Front half of a toy robot's head. Datum: floor z = 0, middle x = 0, seam with the back half y = 0, front −y.

- Seam half-widths: 17 at z 287, 19.8 at z 300, 24 at z 323, 22.5 at z 333, 4 at z 348.7.
- The back half brings a 2.6 × 8 mm tapping screw at z 306, with a 5.6 mm socket 1 mm deep that ends at y −8, and a 2.9 mm locating hole at z 341.
- The torso's roof, z 285.2 to 287, has an opening 21 mm wide at the seam, 20 mm at its front edge, y −8.2. The head must not turn or pull out: this half's share is 35 N upward.
- Openings for a visor, (±18.5, 324.5), (±17.8, 333), (±10, 336.5), and a face, (±18, 313), (±7.5, 313), (±5.5, 315), (±18.5, 321), both fitted from inside.
- Two 0.8 mm lamp leads pass through the neck.
- Metallic gold look. 100,000 a year.

Everything here can face front or back, so one ABS moulding from a two-part tool does it, with gold paint sprayed on afterwards. The wall is 1.8 mm.

The neck is half of a rectangular stem, which keys the head against turning. Below the roof it carries a flange 3 mm wide and 2.6 mm thick on each side. The stem is hollow for the leads. With 17.5 N a side acting 3.1 mm from the middle of its 2.6 mm side wall, over 8 mm of length, that wall sees about 7 MPa.

A boss takes the screw and enters the back half's socket by 1 mm. Near the crown a 2.6 mm pin reaches 2 mm past the seam, so one screw is enough to keep the halves in line.

Both windows widen toward the inside, which frees the core and lets the inlays enter from behind. Ribs, chin strap, crest, ears and mouthpiece are raised 0.7 to 2 mm from the skin. The mouth's slots are only recesses, so they leave no holes.

The model, in build123d:

```python
"""Helmet front."""

import functools
import math
from bisect import bisect
from collections import namedtuple
from itertools import accumulate
from build123d import *

Form = namedtuple("Form", "rows pull open_below")
WALL = 1.8
SKIN_DRAFT, RIB_DRAFT = 2.0, 0.6
FIT = 0.2  # play between mouldings that sit in one another
PILOT_D = 2.2
BOSS_D = 5.4
SPIGOT = 1.0
LIP_H, LIP_DEPTHS, LIP_PLAY = 1.3, (0.85, 1.6), 0.08  # stepped lip in a seam: its height, and how far its faces lie under the skin
ROOT_R = 0.5
SHUT_DRAFT = 3.5  # sides of a notch along which the mould's halves shut on each other
TORSO = Form(tuple((z, -half, half, -front, back, n) for z, half, front, back, n in (
    (158, 50.5, 34, 34, 3.2), (176, 51, 35, 34, 3.2), (188, 48.5, 33.5, 32.5, 3), (199, 45, 31.5, 30.5, 2.9),
    (209, 40, 29, 28, 2.8), (221, 38, 28.5, 28, 2.8), (231, 40.5, 30.5, 29, 2.8), (243, 45.5, 33.5, 31, 3),
    (256, 48, 33, 32, 3.2), (272, 48, 28, 29, 3.4), (281, 47, 23.5, 25, 3.4), (285, 42.5, 21, 22, 3.2), (287, 33, 19, 19.5, 3))), "y", True)
TORSO_TOP = TORSO.rows[-1][0]
HELMET = Form(tuple((z, -half, half, -front, back, n) for z, half, front, back, n in (
    (287.1, 17, 17, 17, 2), (295, 17.5, 18, 17.5, 2), (300, 19.8, 22.5, 20, 2.1), (305, 21.5, 25.5, 22, 2.2), (313, 23.2, 26, 24, 2.3),
    (323, 24, 25.5, 25.5, 2.4), (333, 22.5, 22.5, 23.5, 2.4), (341, 17.8, 17, 18.5, 2.2), (346.5, 10.5, 10, 11, 2.1), (348.7, 4, 4, 4, 2))), "y", False)
HELMET_TRIM = 0.7  # neck ribs, chin strap and visor frame stand this far proud
VISOR = ((-18.5, 324.5), (18.5, 324.5), (17.8, 333), (10, 336.5), (-10, 336.5), (-17.8, 333))
FACE = ((-18, 313), (-7.5, 313), (-5.5, 315), (5.5, 315), (7.5, 313), (18, 313), (18.5, 321), (-18.5, 321))
EAR_Z, EAR_D, CREST_W, NECK_RIBS, CHIN_STRAP_Z = 321, 19, 12, (289, 292, 295), (305, 312)
MOUTH, MOUTH_SLOTS = ((4.5, 302), (7, 306), (7, 311.5), (5, 314)), (  # mouthpiece; x0, x1, z0, z1 of its slots and of the chin's vents
    (-4.2, 4.2, 311, 312.2), (-3, 3, 308.6, 309.8), (-2.2, -1, 303.2, 306.4), (1, 2.2, 303.2, 306.4))
NECK_HALF, NECK_DEPTH, NECK_FLANGE, NECK_WALL = 10, 8, 3, 2.6
HELMET_SCREW_Z = 306
HELMET_PIN_Z = 341
X, Y, Z = Vector(1, 0, 0), Vector(0, 1, 0), Vector(0, 0, 1)
ACROSS = {"x": (Plane.YZ, 1), "y": (Plane.XZ, -1), "z": (Plane.XY, 1)}  # sketch planes: (y, z), (x, z) and (x, y)


def tan(angle):
    return math.tan(math.radians(angle))


def shape(points, r=0):
    """A flat outline through points, its corners rounded by r."""
    points = list(points)
    area = sum(a[0] * b[1] - a[1] * b[0] for a, b in zip(points, points[1:] + points[:1]))
    face = Face(Wire.make_polygon([(*p, 0) for p in (points if area > 0 else points[::-1])]))
    return face.fillet_2d(r, face.vertices()) if r else face


def rect(u0, u1, v0, v1, r=0):
    return shape(((u0, v0), (u1, v0), (u1, v1), (u0, v1)), r)


def disc(u, v, d):
    return Face(Wire.make_circle(d / 2, Plane((u, v, 0))))


def both_sides(half):
    """A whole outline from its half at positive u."""
    return (*half, *((-u, v) for u, v in half[::-1] if u))


def inset(points, by):
    """An outline with each edge moved inward."""
    points = list(points)
    turn = math.copysign(1, sum(a[0] * b[1] - a[1] * b[0] for a, b in zip(points, points[1:] + points[:1])))
    out = []
    for before, p, after in zip(points[-1:] + points, points, points[1:] + points[:1]):
        m, n = (Z.cross(Vector(b) - Vector(a)).normalized() * turn for a, b in ((before, p), (p, after)))
        corner = Vector(p) + (m + n) * (by / (1 + m.dot(n)))
        out.append((corner.X, corner.Y))
    return out


def prism(face, axis, start, end, draft=0):
    """A sketch drawn out along an axis from start to end, narrowing by the draft."""
    plane, sense = ACROSS[axis]
    base = plane.offset(start * sense) * face
    way = plane.z_dir * (sense * (end - start))
    if not draft:
        return Solid.extrude(base, way)
    return Solid.extrude_taper(base if base.normal_at().dot(way) > 0 else -base, way, draft)


def block(x0, x1, y0, y1, z0, z1):
    return Solid.make_box(abs(x1 - x0), abs(y1 - y0), abs(z1 - z0), Plane((min(x0, x1), min(y0, y1), min(z0, z1))))


def peg(at, way, d, length, draft=0):
    """A round post or hole from a point, narrowing by the draft (widening, if that is negative)."""
    plane = Plane(Vector(at), z_dir=way)
    return Solid.make_cone(d / 2, d / 2 - length * tan(draft), length, plane) if draft else Solid.make_cylinder(d / 2, length, plane)


def united(solids):
    solids = list(solids)
    return solids[0].fuse(*solids[1:]).solids() if len(solids) > 1 else solids


def rooted(room, ribs):
    """A room with ribs and bosses standing in it, rounded where they meet its walls."""
    left = room.cut(*ribs).solid()
    on = lambda solid, edge: any(shell.distance_to(edge @ 0.5) < 0.002 for shell in solid.shells())
    return left.fillet(ROOT_R, [edge for edge in left.edges() if any(on(rib, edge) for rib in ribs) and on(room, edge)])


def common(solid, others):
    found = solid.intersect(Compound(list(others)))
    return [s for part in (found if isinstance(found, list) else [found] if found else []) for s in part.solids()]


def boss(at, way, reach):
    return peg(Vector(at) + way * SPIGOT, -way, BOSS_D, reach + SPIGOT, -RIB_DRAFT)


def pilot(at, way, depth):
    return peg(Vector(at) + way * (SPIGOT + 0.1), -way, PILOT_D, depth + SPIGOT + 0.1, RIB_DRAFT)


@functools.cache
def fine_rows(form, count=400):
    """Rows at small even steps, on curves that pass through the given rows and never overshoot them."""
    rows = form.rows
    steps = [math.hypot(b[0] - a[0], max(abs(v - u) for u, v in zip(a[1:5], b[1:5]))) for a, b in zip(rows, rows[1:])]
    rates = [[(v - u) / h for u, v in zip(a, b)] for a, b, h in zip(rows, rows[1:], steps)]
    slopes = [rates[0], *([2 * p * q / (p + q) if p * q > 0 else 0 for p, q in zip(a, b)] for a, b in zip(rates, rates[1:])), rates[-1]]
    starts, out = [0, *accumulate(steps)], []
    for i in range(count + 1):
        s = starts[-1] * i / count
        k = min(bisect(starts, s) - 1, len(steps) - 1)
        t, h = (s - starts[k]) / steps[k], steps[k]
        out.append([(1 + 2 * t) * (1 - t) ** 2 * a + t * (1 - t) ** 2 * h * p + t * t * (3 - 2 * t) * b + t * t * (t - 1) * h * q
                    for a, b, p, q in zip(rows[k], rows[k + 1], slopes[k], slopes[k + 1])])
    return out


def row_at(form, z, wall=0):
    """The row at a height, for the surface that lies wall inside the skin (outside it, if negative)."""
    fine = fine_rows(form)
    k = min(max(bisect([r[0] for r in fine], z), 1), len(fine) - 1)
    t = min(max((z - fine[k - 1][0]) / (fine[k][0] - fine[k - 1][0]), 0), 1)
    here = [z, *(a + (b - a) * t for a, b in zip(fine[k - 1][1:], fine[k][1:]))]
    near = [(r, math.copysign(math.sqrt(wall ** 2 - (r[0] - z) ** 2), wall)) for r in (*fine, here) if abs(r[0] - z) <= abs(wall)]
    pick = min if wall > 0 else max
    return [z, *(s * pick(s * r[i] - rise for r, rise in near) for i, s in zip((1, 2, 3, 4), (-1, 1, -1, 1))), here[5]]


def spans(form, row, side):
    """Middle and half width of a row in the seam, and its height over the seam on one side."""
    (u0, u1), heights = (row[1:3], row[3:5]) if form.pull == "y" else (row[3:5], row[1:3])
    return (u0 + u1) / 2, (u1 - u0) / 2, abs(heights[side > 0])


def section(form, row, side, lean, shear, below):
    """Half a rounded section, leaning in from the seam and carried on below it."""
    middle, half, high = spans(form, row, side)
    lean = min(lean, 0.5 * half / high)
    turns = [k * math.pi / 400 for k in range(1, 400)]
    rises = [math.sin(t) ** (2 / row[5]) * high for t in turns]
    fine = [(half + lean * below, -below), *(((half - lean * h) * math.copysign(abs(math.cos(t)) ** (2 / row[5]), math.cos(t)), h)
                                             for t, h in zip(turns, rises)), (-half - lean * below, -below)]
    place = lambda u, h: Vector(*((u, side * h) if form.pull == "y" else (side * h, u)), shear * h)
    fine = [place(middle + u, h) + Z * row[0] for u, h in fine]
    run = [0, *accumulate((b - a).length for a, b in zip(fine, fine[1:]))]
    spots = [(bisect(run, s := run[-1] * k / 16) - 1, s) for k in range(1, 16)]
    points = [fine[0], *(fine[i] + (fine[i + 1] - fine[i]) * ((s - run[i]) / (run[i + 1] - run[i])) for i, s in spots), fine[-1]]
    ways = [place(-lean, way).normalized() * (run[-1] / 16) for way in (1, -1)]
    return Edge.make_spline(points, ways, parameters=list(range(17)), scale=False)


@functools.cache
def skin(form, side, wall=0.0, past=1.0):
    """One half of a body (side 0: all of it), or of the room wall inside it. The room runs past an open end; both ends have draft."""
    low = form.rows[0][0] + (wall if not form.open_below else -past * (wall > 0))
    high = form.rows[-1][0] - wall
    ends = (0.15 * wall, -0.15 * wall) if wall < 0 else (0, 0)
    low, high = low - ends[0] * (not form.open_below), high - ends[1]
    fine = [row_at(form, low + (high - low) * (1 - math.cos(k * math.pi / 240)) / 2, wall) for k in range(241)]
    run = [0, *accumulate(math.hypot(b[0] - a[0], max(abs(v - u) for u, v in zip(a[1:5], b[1:5]))) for a, b in zip(fine, fine[1:]))]
    count, rows = min(max(round(run[-1] / 4.5), 12), 36), []
    for i in range(count + 1):
        k = min(bisect(run, s := run[-1] * i / count), len(run) - 1)
        rows.append([a + (b - a) * (s - run[k - 1]) / (run[k] - run[k - 1]) for a, b in zip(fine[k - 1], fine[k])])
    wires = []
    for i, row in enumerate(rows):
        shear = tan(1.5) * (1 - 2 * (row[0] - low) / (high - low))
        if side:
            arch = section(form, row, side, tan(SKIN_DRAFT), shear, 1.0 + 0.2 * wall)
            wires.append(Wire([arch, Edge.make_line(arch @ 1, arch @ 0)]))
        else:
            wires.append(Wire([section(form, row, s, tan(SKIN_DRAFT), 0, 0) for s in (1, -1)]))
    return Solid.make_loft(wires)


def beyond_seam(form, side):
    return prism(rect(-200, 200, -200, 400), form.pull, 0, -side * 100)


def seam_strip(form, edge, z0, z1, depths):
    """The strip of the seam that lies between two depths under the skin, along its edge at negative or positive u."""
    count, column = round((z1 - z0) / 4), (1 if form.pull == "y" else 3) + (edge > 0)
    heights = [z0 + (z1 - z0) * k / count for k in range(count + 1)]
    a, b = (Edge.make_spline([(row_at(form, z, depth)[column], z, 0) for z in heights]) for depth in depths)
    return Face(Wire([a, Edge.make_line(a @ 1, b @ 1), b, Edge.make_line(b @ 0, a @ 0)]))


def rebates(form, lips):
    """Steps in the wall of the half on the negative side, for the other half's lips."""
    return [prism(seam_strip(form, edge, z0 - 0.3, z1 + 0.3, (LIP_DEPTHS[0] - LIP_PLAY, WALL + 0.5)), form.pull, 0.5, -LIP_H - FIT) for edge, z0, z1 in lips]


def half_shell(form, side, relief=(), inside=(), outside=(), cuts=(), lips=(), ribs=()):
    """A moulded half: the skin with its raised trim, hollowed round its bosses and ribs, with its windows and holes.
    relief: (height, solids) pairs; the skin is raised by that height inside the solids. ribs: inner walls, rounded at their roots."""
    room = rooted(skin(form, side, WALL), ribs) if ribs else skin(form, side, WALL)
    with BuildPart() as shell:
        add(skin(form, side))
        for height, areas in relief:
            add(common(skin(form, side, -height), united(areas)))
        add(beyond_seam(form, side), mode=Mode.SUBTRACT)
        if outside:
            add(list(outside))
        inside = united(inside)
        add(room.cut(*inside) if inside else room, mode=Mode.SUBTRACT)
        if proud := inside and common(beyond_seam(form, side), inside):
            add(proud)
        if lips and side > 0:
            add([prism(seam_strip(form, *lip, LIP_DEPTHS), form.pull, 0, -LIP_H) for lip in lips])
        elif lips:
            add(rebates(form, lips), mode=Mode.SUBTRACT)
        if cuts:
            add(united(cuts), mode=Mode.SUBTRACT)
    return shell.part


def window(outline, grow=0.0):
    """The opening for an inlay in a front half: it widens toward the inside."""
    return prism(shape(inset(outline, -grow - 0.25)), "y", -3, -45, RIB_DRAFT)


def on_front(face, draft=0, start=-0.5):
    return prism(face, "y", -start, -45, draft)


def band(form, side, z0, z1, half=60):
    """Room for a raised band right round a half, with draft on its edges."""
    return prism(rect(-half, half, z0, z1), form.pull, -side * 0.5, side * 40, 0.7)


HELMET_SCREW = Vector(0, -8, HELMET_SCREW_Z)


def neck_stem(side):
    z0, z1 = TORSO_TOP - WALL - NECK_WALL - 0.1, TORSO_TOP - WALL - 0.1
    outline = both_sides(((NECK_HALF + NECK_FLANGE, z0), (NECK_HALF + NECK_FLANGE, z1), (NECK_HALF, z1), (NECK_HALF, TORSO_TOP + 1.3)))
    return prism(shape(outline), "y", 0, side * NECK_DEPTH, 1.5)


def neck_passage(side):
    return prism(rect(NECK_WALL - NECK_HALF, NECK_HALF - NECK_WALL, TORSO_TOP - 8, TORSO_TOP + 4), "y", -side * 0.5, side * (NECK_DEPTH - WALL), SHUT_DRAFT)


def helmet_trim(side):
    """Ribs of the neck, crest and ear caps."""
    ribs = [prism(rect(-30, 30, z - 1, z + 1), "y", -side * 0.5, side * 30, 0.6) for z in NECK_RIBS]
    crest = prism(rect(-CREST_W / 2, CREST_W / 2, 339 if side < 0 else 318, 360), "y", -side * 0.5, side * 35, 1)
    ears = [peg((s * 18, 0, EAR_Z), X * s, EAR_D, 12).cut(block(-40, 40, -side * 0.5, -side * 20, 300, 345)) for s in (1, -1)]
    return ribs, crest, ears


ribs, crest, ears = helmet_trim(-1)
low = [*ribs, band(HELMET, -1, *CHIN_STRAP_Z), on_front(shape(inset(VISOR, -2.2)), 0.6, 3)]
mouthpiece = on_front(Face(shape(both_sides(MOUTH)).outer_wire(), [rect(*slot, 0.4).outer_wire() for slot in MOUTH_SLOTS]), 0, 15)
slot_floor = on_front(shape(inset(both_sides(MOUTH), 0.5)), 0, 15)
rivets = [on_front(disc(s * 14.5, 308.5, 2.2), 0, 10) for s in (1, -1)]

result = half_shell(HELMET, -1, [(HELMET_TRIM, low), (1.4, [crest, slot_floor, *rivets]), (2.0, [mouthpiece, *ears])], outside=[neck_stem(-1)],
                  inside=[boss(HELMET_SCREW, Y, 25), peg((0, 2, HELMET_PIN_Z), -Y, 2.6, 25, -RIB_DRAFT)],
                  cuts=[neck_passage(-1), window(VISOR), window(FACE), pilot(HELMET_SCREW, Y, 15.5)])
```
